Design the fixed tube that houses a robot's axle drive and carries a belt drum outside. From the bracket's face outward: the bracket has an 80 mm bore and six M5 threads on a 94 mm circle; a 70 mm stack of motor flange, bearing plate and reducer ring fills 68 to 92 mm; the output housing starts at 97 mm and centres on 74 mm, 7 mm deep. Up to fourteen M3 screws and two 4 mm dowels, on a 62 mm circle, join stack and housing through the tube. The reducer's cup needs 54 mm. Outside, an 80 x 100 x 10 mm bearing sits from 75 to 85 mm, a ring of 84.5 mm bore turns from 68 to 71 mm, and on some tubes an 80 mm eye hangs from 95 to 101 mm. Loads are 430 N at 190 mm, 1,100 N at 141 mm, 800 N at 98 mm and 150 N m of torque, in water and grit. Sixty are made a year.

Everything here is round and shares one axis, so I turn the part from 6061 tube in two chuckings, drill it from both ends and anodise it black. A spigot 6 mm long centres it in the bracket and has a groove for an O-ring. The 5 mm flange takes the six screws.

The body is 83 mm outside, which clears the turning ring by 0.75 mm all round, and 79 mm inside. That 2 mm wall is enough: (430 × 185 + 1,100 × 136 + 800 × 93) N mm over 10,064 mm³ gives 30 MPa of bending, and the torque adds 7.5 MPa of shear. The step from 83 to 80 mm is the drum bearing's shoulder.

Inside, a 5 mm web with a 54 mm hole stops the reducer's ring. The screws clamp stack and output housing against its two faces, and the two dowel holes are reamed, so the dowels key the ring to the tube.

CAD program (CadQuery, mm):

```python
"""Axle tube. z runs outward from the bracket's middle plane, so the bracket's face lies at z = 13."""

import math
import cadquery as cq

CLEAR = {2.5: 2.9, 3: 3.4, 4: 4.5, 5: 5.5, 6: 6.6, 8: 9}  # ISO 273 medium
PLAY = 0.04
BOND = 0.02  # room for retaining compound
LEAD_IN = 0.5
CORD_GROOVE = 2
CORD_DEPTH = 1.15
BRACKET_HALF = 13  # the tube's flange seats here
SPIGOT_D, SPIGOT_L = 80, 6
FLANGE_D, FLANGE_T = 106, 5
TUBE_D, TUBE_BORE = 83, 74
SPLINE_Z = 105  # seat of the circular spline
SPLINE_D = 70
CUP_ROOM = 54
WEB_END, TUBE_END = SPLINE_Z + 5, SPLINE_Z + 12
HOUSING_FLANGE = 81
SPLINE_PIN = 4
BEARINGS = {"6714": (70, 85, 7), "6800": (10, 19, 5), "6801": (12, 21, 5), "6804": (20, 32, 7), "6805": (25, 37, 7), "6809": (45, 58, 7), "6816": (80, 100, 10), "RB3510": (35, 60, 10)}
DRUM_BEARING_Z = 88


def circle_of(d, count, start=0):
    return [(d / 2 * math.cos(a), d / 2 * math.sin(a)) for a in (math.radians(start + 360 * k / count) for k in range(count))]


FLANGE_BOLTS = circle_of(94, 6)
SPLINE_HOLES = circle_of(62, 16)
SPLINE_PINS = [SPLINE_HOLES[5], SPLINE_HOLES[-5]]
SPLINE_BOLTS = [p for p in SPLINE_HOLES if p not in SPLINE_PINS]


def drills(points, d, z, depth):
    return cq.Workplane("XY", origin=(0, 0, z)).pushPoints(points).circle(d / 2).extrude(depth)


def contour(steps, way):
    """The (r, z) line of a stepped shaft (way 1) or bore (-1). steps: (diameter, where it starts), and last where it ends.
    Each step that faces an end gets a lead-in."""
    *rows, end = steps
    radii, starts = [way * d / 2 for d, _ in rows], [z for _, z in rows] + [end]
    line = []
    for k, r in enumerate(radii):
        for z, others, into in ((starts[k], radii[:k], 1), (starts[k + 1], radii[k + 1:], -1)):
            rise = r - max(others, default=r - 9)
            c = min(LEAD_IN, round(rise * 0.4, 1), round((starts[k + 1] - starts[k]) / 4, 1))
            line += [(abs(r - c), z), (abs(r), z + into * c)][::into] if c >= 0.3 else [(abs(r), z)]
    return line


def turned(outside, inside):
    points = contour(outside, 1) + contour(inside, -1)[::-1]
    return cq.Workplane("XZ").polyline(points).close().revolve(360, (0, 0, 0), (0, 1, 0))


def cord_groove(d, z):
    return (d - 2 * CORD_DEPTH, z), (d - PLAY, z + CORD_GROOVE)


TUBE_CORD_Z = BRACKET_HALF - 3.5
TUBE_PROFILE = (((SPIGOT_D - PLAY, BRACKET_HALF - SPIGOT_L), *cord_groove(SPIGOT_D, TUBE_CORD_Z), (FLANGE_D, BRACKET_HALF), (TUBE_D, BRACKET_HALF + FLANGE_T), (BEARINGS["6816"][0] - BOND, DRUM_BEARING_Z), TUBE_END),
                ((TUBE_BORE, BRACKET_HALF - SPIGOT_L), (TUBE_D - 4, BRACKET_HALF + FLANGE_T), (SPLINE_D, HOUSING_FLANGE), (CUP_ROOM, SPLINE_Z), (TUBE_BORE, WEB_END), TUBE_END))

tube = (
    turned(*TUBE_PROFILE)
    .cut(drills(FLANGE_BOLTS, CLEAR[5], BRACKET_HALF, FLANGE_T))
    .cut(drills(SPLINE_BOLTS, CLEAR[3], SPLINE_Z, WEB_END - SPLINE_Z))
    .cut(drills(SPLINE_PINS, SPLINE_PIN, SPLINE_Z, WEB_END - SPLINE_Z))
)

result = tube
```
